Halfway down a thin syringe needle, a sliding arm must steady it against bending; this part does the steadying. The datum is the arm's top face on the needle's axis, measured downward. The arm is 4 mm thick with an 8.04 mm bore. The needle is 0.72 mm across, and at the end of travel its 5 mm hub comes down to 8 mm. A lower guide then rises against the arm's underside. It offers a bore of 11.4 mm down to 11 mm, one of 7 mm down to 14.2 mm, and below that a funnel. Nothing may touch there. Solvent vapour is usual, side loads are small, and 1200 pieces are needed a year.

The lower guide's stepped bore decides the outside, and the needle and its hub the inside. All of it is round, so the part is turned in 6061-T6: first spigot and hub bore, then cone and needle bore.

An 8 mm spigot, 4 mm long, fills the arm's bore, and an 11 mm flange seats against the underside. The part goes in from below with 0.04 mm of play, so retaining compound on the spigot keeps it from dropping out. Below 7 mm the body tapers to 3 mm across at 14 mm. Where the lower guide narrows to 7 mm, the cone measures 6.4 mm, so it enters with 0.3 mm to spare on each side.

The top is bored 5.4 mm to a depth of 8.4 mm, which swallows the hub with 0.4 mm left under it. A short funnel leads the tip into a 1 mm bore, 4.3 mm long. That leaves the needle 0.28 mm of play: free to slide, but held near its middle.

The model, in CadQuery:

```python
"""Guide cone. The needle's hub sinks into its top."""

import cadquery as cq

GUIDE_ARM_T = 4

# corners (radius, z)
profile = [
    (2.7, 0),
    (3.7, 0),
    (4, -0.5),
    (4, -GUIDE_ARM_T),
    (5.5, -GUIDE_ARM_T),
    (5.5, -7),
    (1.5, -14),
    (0.5, -14),
    (0.5, -9.7),
    (2.7, -8.4),
]

cone = cq.Workplane("XZ").polyline(profile).close().revolve(360, (0, 0), (0, 1))

result = cone
```
